We need the front half of an outdoor battery module's case; modules stack five high, with the inverter on top. Millimetres: x from the middle, y back from the front face, z up from the ground.
Rear housing: meets it at y 182, 670 x 322 from z 4, corners R30, gasket 1.4 to 3.8 inside the edge. M4 screws at z 319 (x ±304, -199, ±70, 205), z 11 (x -199, ±70, 205) and x ±328 (z 44, 136, 228).
Cells, 33.9 kg: M6 ears at (±260.6, 27, 42.3 and 202.3), 8 mm dowels on the right.
Feet: 50 x 138 x 3 at (±243, 96); the next module's land at z 322.5.
Handle cups: openings y 16-177, z 260.5-305.5; M4 at (±276.7, 20, 287.8), (±283.3, 20, 300.2).
Partition: M3 at (±226, 170, 311).
Load: 2,600 N on top, 1,200 N at one handle. -15 to 50 °C, IP66, 30,000 a year.

The shell has to bear the stack, hold the cells and close against a seal. At 30,000 a year I die cast it in A380, so that ribs, bosses and pockets come from one tool. The rim is milled and the outside powder coated.

The wall is 4 mm thick at the rim, so the gasket, which reaches 3.8 in from the edge, bears on metal. The handle windows stop 5 short of the rim for the same seal. Screw ribs run from the rim down to the face; a boss at the rim alone would lock the die's core in.

Under each top pocket, 3.5 deep, the wall steps inward, or less than 2 mm of metal would be left. Ribs at x ±226 and ±262 lie within the feet's width and lead the load to the face.

Four bosses rise to the cell ears. Only the right pair has dowel holes, so the left ears can follow the stack's length.

The model, in CadQuery:

```python
"""Front shell."""

from math import copysign, cos, radians, sin, tan
import cadquery as cq


def slope(degrees):
    return tan(radians(degrees))


SIDES = (-1, 1)
RIGHT = (1, 0, 0)
REAR = (0, 1, 0)
FRONT = (0, -1, 0)
DOWN = (0, 0, -1)
DRILL_POINT = 118
ROOT_R = 0.8
STEP_R = 1
WALL_R = 1.5
SHARP = sin(radians(20))
WIDTH = 670
HEIGHT = 322
CORNER = 30
BOTTOM = 4
TOP, MIDDLE = BOTTOM + HEIGHT, BOTTOM + HEIGHT / 2
SEAM = 182
SCREW_INSET = 7
SCREW_X, CORNER_SCREW_X, SCREW_Z = (-199, -70, 70, 205), 304, (44, 136, 228)
TOP_SCREWS = [(x, TOP - SCREW_INSET) for x in (-CORNER_SCREW_X, *SCREW_X, CORNER_SCREW_X)]
BOTTOM_SCREWS = [(x, BOTTOM + SCREW_INSET) for x in SCREW_X]
SIDE_SCREWS = [(side * (WIDTH / 2 - SCREW_INSET), z) for side in SIDES for z in SCREW_Z]
CASE_SCREWS = TOP_SCREWS + BOTTOM_SCREWS + SIDE_SCREWS
SHELL_DRAFT, CAST_RIM = 0.5, SEAM + 0.35
BEVEL_DEPTH, FACE_INSET, FACE_CORNER, BEVEL_BLEND = 8, 16.5, 15, 1.5
SHELL_WALL, FACE_WALL, RIB_W, RIB_NOSE, BOSS_DRAFT = 4, 4, 6.8, 3.2, 2
LOAD_RIB_X, LOAD_RIB_T, LOAD_RIB_H, LOAD_RIB_END = (-262, -226, 226, 262), 4.6, 11, 170
HANGER_X, HANGER_Z, HANGER_RIB_W = LOAD_RIB_X[1:3], 311, 5.4  # two of the upper ribs carry the partition
FACE_RIB_X, FACE_RIB_Z, FACE_RIB_T, FACE_RIB_H = (-160, -96, -32, 32, 96, 160), 250, 2.5, 5
HANDLE_Z, HANDLE_FLOOR_ANGLE, HANDLE_LIP_R = (260.5, 305.5), 42, 8
HANDLE_Y = (16, 177)  # the hollow ends short of the seam, to leave the gasket its land
HANDLE_DEPTH = 40
HOOK_DEPTH = (11, 21)
HOOK_H = 5
HANDLE_EAR = (280, 294)
HANDLE_EAR_Y = 20
HANDLE_SCREW_PITCH = 14
HANDLE_SLANT = 28  # the cup's die opens at this angle, to draw from behind the grip
HANDLE_SCREWS = [(HANDLE_EAR[0] + off * sin(radians(HANDLE_SLANT)), HANDLE_EAR[1] + off * cos(radians(HANDLE_SLANT))) for off in (-HANDLE_SCREW_PITCH / 2, HANDLE_SCREW_PITCH / 2)]
FOOT_X, FOOT_Y = 243, 96
POCKET_W, POCKET_L, POCKET_R, POCKET_DEPTH, POCKET_BLEND = 67, 156, 11, 3.5, 2.5
FOOT_W, FOOT_L, FOOT_R, FOOT_T = 50, 138, 6, 3
STACK_PITCH = TOP - POCKET_DEPTH
DRAFT = 1.5
CELL_T = 71.7
CELL_H = 204.6
CELL_COUNT = 6
CELL_GAP = 2.8
FILM_T = 0.5
CELL_PITCH = CELL_T + CELL_GAP
CELL_X = [(k - (CELL_COUNT - 1) / 2) * CELL_PITCH for k in range(CELL_COUNT)]
CELL_Z = 20
CELL_MIDDLE = CELL_Z + CELL_H / 2
ROW_END = CELL_X[-1] + CELL_T / 2
PLATE_GRID = (41.5, 40)
PLATE_FACE = ROW_END + FILM_T
EAR_REACH = 38
EAR_OFFSET = 2 * PLATE_GRID[1]
STACK_BOLTS = [(side * (PLATE_FACE + EAR_REACH), CELL_MIDDLE + up * EAR_OFFSET) for side in SIDES for up in SIDES]
STACK_BOSS_D, STACK_BOSS_Y, BOSS_MOUTH = 14, 27, (7.2, 5)
DOWEL_D = 8
DOWEL_DEPTH = 5
DOWELS = [(x, z) for x, z in STACK_BOLTS if x > 0]  # on the right only; the left ears take up the stack's length
HANGER_SCREWS = [(x, HANGER_Z) for x in HANGER_X]
POST_D = 8
# rows of bores: places, depth of the mouths, diameter, length
RIM_ROW = (CASE_SCREWS, SEAM, 4, 12)
SHELL_TAPPED = [
    (STACK_BOLTS, STACK_BOSS_Y - BOSS_MOUTH[1], 6, 15),
    ([(side * x, z) for side in SIDES for x, z in HANDLE_SCREWS], HANDLE_EAR_Y, 4, 10),
    (HANGER_SCREWS, LOAD_RIB_END, 3, 10),
]
DOWEL_ROW = (DOWELS, STACK_BOSS_Y, DOWEL_D, DOWEL_DEPTH)


def seat(at, way):
    """The plane through a point that faces one way."""
    return cq.Plane(origin=at, xDir=REAR if way[0] else RIGHT, normal=way)


def oblong(w, h, r=0):
    outline = cq.Sketch().rect(w, h)
    return outline.vertices().fillet(r).reset() if r else outline


def pad(at, way, w, h, depth, r=0, draft=0):
    """A block on a plane; it narrows by the draft, or widens if that is negative."""
    return cq.Workplane(seat(at, way)).placeSketch(oblong(w, h, r)).extrude(depth, taper=draft)


def rod(at, way, d, depth, draft):
    """A round feature; it narrows by the draft, or widens if that is negative."""
    cone = cq.Solid.makeCone(d / 2, d / 2 - depth * slope(draft), depth)
    return cq.Workplane(obj=cone.moved(cq.Location(seat(at, way))))


def rib(xs, ys, zs, r=0, draft=DRAFT):
    """A drafted block whose root, at the first y, spans xs and zs."""
    return pad((sum(xs) / 2, ys[0], sum(zs) / 2), REAR if ys[1] > ys[0] else FRONT, abs(xs[1] - xs[0]), abs(zs[1] - zs[0]), abs(ys[1] - ys[0]), r, draft)


def corners(body, hollow, known):
    """The new sharp edges of a piece, but for its rim: its inside corners, or its outside ones."""
    solid = body.solids().val()
    sides = {}
    for face in solid.Faces():
        for edge in face.Edges():
            sides.setdefault(edge.hashCode(), []).append(face)
    found = []
    for edge in solid.Edges():
        faces = sides.get(edge.hashCode())
        if not faces or edge.hashCode() in known:
            continue
        middle = edge.positionAt(0.5)
        if abs(middle.y - CAST_RIM) < 0.01:
            continue
        one, other = faces[0].normalAt(middle), faces[-1].normalAt(middle)
        # beside an inside corner, this point lies in the material
        if one.cross(other).Length > SHARP and solid.isInside(middle + (one - other) * 0.01) == hollow:
            found.append(edge)
    return found


def blend(body, features, r=ROOT_R, cut=False):
    """Adds features to a piece, or cuts them from it, with a fillet at their roots."""
    known = {edge.hashCode() for edge in body.edges().vals()}
    shapes = [feature.val() for feature in features]
    joined = body.val().cut(*shapes) if cut else body.val().fuse(*shapes)
    body = cq.Workplane(obj=joined.clean())
    return body.newObject(corners(body, not cut, known)).fillet(r)


def about(middle, size):
    return middle - size / 2, middle + size / 2


def tub(inset, face_y, r):
    """The shell's bevelled form, set in from the outside; r rounds both edges of the bevel."""
    lean = inset + (SEAM - BEVEL_DEPTH - face_y) * slope(SHELL_DRAFT)
    outlines = [
        oblong(WIDTH - 2 * off, HEIGHT - 2 * off, corner).moved(cq.Location((0, 0, -y)))
        for y, off, corner in (
            (face_y + BEVEL_DEPTH, lean, CORNER - lean),
            (face_y, FACE_INSET + inset / 4, FACE_CORNER),
        )
    ]
    bevel = cq.Workplane(seat((0, 0, MIDDLE), FRONT)).placeSketch(*outlines).loft(ruled=True)
    walls = pad((0, face_y + BEVEL_DEPTH, MIDDLE), REAR, WIDTH - 2 * lean, HEIGHT - 2 * lean, CAST_RIM - BEVEL_DEPTH - face_y, CORNER - lean, -SHELL_DRAFT)
    return bevel.union(walls).edges().filter(
        lambda edge: any(abs(edge.Center().y - y) < 0.01 for y in (face_y, face_y + BEVEL_DEPTH))
    ).fillet(r)


def screw_rib(x, z):
    """It carries a case screw's thread, and runs down the nearest wall to the face."""
    out_x, out_z = (copysign(1, x), 0) if (x, z) in SIDE_SCREWS else (0, copysign(1, z - MIDDLE))
    at = (x + out_x * RIB_W / 2, CAST_RIM, z + out_z * RIB_W / 2)
    return pad(at, FRONT, RIB_W * (1 + abs(out_x)), RIB_W * (1 + abs(out_z)), SEAM, RIB_NOSE, -SHELL_DRAFT)


def shell_room():
    room = tub(SHELL_WALL, FACE_WALL, 2 * WALL_R)
    # the wall steps in under each top pocket; ribs carry the stack's weight to the face, and from there to the feet
    room = blend(room, [rib(about(side * FOOT_X, POCKET_W + 3), (0, SEAM + 1), (STACK_PITCH - SHELL_WALL, TOP + 5), STEP_R + WALL_R, SHELL_DRAFT) for side in SIDES], STEP_R, cut=True)
    room = blend(room, [screw_rib(x, z) for x, z in CASE_SCREWS], cut=True)
    room = blend(room, [
        *[rib(about(x, LOAD_RIB_T), (0, LOAD_RIB_END), about(z, 2 * LOAD_RIB_H), draft=SHELL_DRAFT)
          for x in LOAD_RIB_X for z in (BOTTOM, STACK_PITCH) if z == BOTTOM or x not in HANGER_X],
        *[rib(about(x, HANGER_RIB_W), (LOAD_RIB_END, 0), (HANGER_Z - HANGER_RIB_W / 2, TOP + RIB_W), 2.5, -SHELL_DRAFT) for x in HANGER_X],
    ], cut=True)
    room = blend(room, [rib(about(x, FACE_RIB_T), (FACE_WALL, FACE_WALL + FACE_RIB_H), (FACE_RIB_Z, TOP), draft=3) for x in FACE_RIB_X], cut=True)
    # bosses for the cell stack and the handles
    room = blend(room, [
        *[rod((x, STACK_BOSS_Y, z), FRONT, STACK_BOSS_D, STACK_BOSS_Y, -BOSS_DRAFT) for x, z in STACK_BOLTS],
        *[rod((side * x, HANDLE_EAR_Y, z), FRONT, POST_D + 1, HANDLE_EAR_Y, -BOSS_DRAFT) for side in SIDES for x, z in HANDLE_SCREWS],
    ], WALL_R, cut=True)
    room = blend(room, [rib(about(x, FACE_WALL), (FACE_WALL, STACK_BOSS_Y - 5), about(z, 2.2 * STACK_BOSS_D), draft=BOSS_DRAFT) for x, z in STACK_BOLTS], cut=True)
    for x, z in STACK_BOLTS:
        room = room.union(rod((x, STACK_BOSS_Y, z), FRONT, *BOSS_MOUTH, BOSS_DRAFT))
    return room


def handle_pocket():
    """The right handle's hollow, whose roof rises behind the grip for the fingers to hook into."""
    outlines = []
    for depth, rise in ((-1, 0), *zip(HOOK_DEPTH, (0, HOOK_H)), (HANDLE_DEPTH, HOOK_H)):
        lean = depth * slope(DRAFT)
        floor, roof = HANDLE_Z[0] + depth * slope(HANDLE_FLOOR_ANGLE), HANDLE_Z[1] + rise - lean
        outline = oblong(HANDLE_Y[1] - HANDLE_Y[0] - 2 * lean, roof - floor, WALL_R)
        outlines.append(outline.moved(cq.Location((0, (floor + roof) / 2, -depth))))
    pocket = cq.Workplane(seat((WIDTH / 2, sum(HANDLE_Y) / 2, 0), RIGHT)).placeSketch(*outlines).loft(ruled=True)
    return pocket.faces("<X").edges().fillet(ROOT_R)


def handle_lip():
    """What is taken off where the floor of the right handle's hollow meets the shell's side."""
    leg, fall = HANDLE_LIP_R / 2, HANDLE_FLOOR_ANGLE + 1
    section = (
        cq.Sketch()
        .polygon([(0, 0), (leg * slope(1), -leg), (leg, leg), (-leg * cos(radians(fall)), leg * sin(radians(fall))), (0, 0)])
        .vertices(cq.selectors.NearestToPointSelector((0, 0, 0)))
        .fillet(HANDLE_LIP_R)
    )
    outlines = []
    for y in HANDLE_Y:
        lean = (SEAM - y) * slope(SHELL_DRAFT)
        outlines.append(section.moved(cq.Location((WIDTH / 2 - lean, HANDLE_Z[0] + lean * slope(HANDLE_FLOOR_ANGLE), -y))))
    return cq.Workplane(seat((0, 0, 0), FRONT)).placeSketch(*outlines).loft(ruled=True)


def shell_casting():
    shell = tub(0, 0, BEVEL_BLEND)
    shell = blend(shell, [pad((side * FOOT_X, FOOT_Y, BOTTOM + 2), DOWN, FOOT_W + 3, FOOT_L + 3, BOTTOM + 2 - FOOT_T, FOOT_R + 1.5, 10) for side in SIDES])
    pockets = [
        pad((side * FOOT_X, FOOT_Y, TOP), DOWN, POCKET_W, POCKET_L, POCKET_DEPTH, POCKET_R, 45).faces("<Z").edges().fillet(POCKET_BLEND)
        for side in SIDES
    ]
    shell = blend(shell, pockets, POCKET_BLEND, cut=True)
    shell = shell.cut(shell_room())
    for hollow in (handle_pocket(), handle_lip()):
        shell = shell.cut(hollow).cut(hollow.mirror("YZ"))
    return shell


# the casting's rim is milled down to the seam
shell = shell_casting().cut(cq.Workplane("XZ", origin=(0, SEAM, MIDDLE)).rect(2 * WIDTH, 2 * HEIGHT).extrude(-1))
for places, y, d, depth in (RIM_ROW, *SHELL_TAPPED, DOWEL_ROW):
    shell = shell.cut(cq.Workplane("XZ", origin=(0, y, 0)).pushPoints(places).circle(d / 2).extrude(depth))
for x, z in DOWELS:
    shell = shell.cut(rod((x, STACK_BOSS_Y - DOWEL_DEPTH, z), FRONT, DOWEL_D, DOWEL_D / 4, DRILL_POINT / 2))

result = shell
```
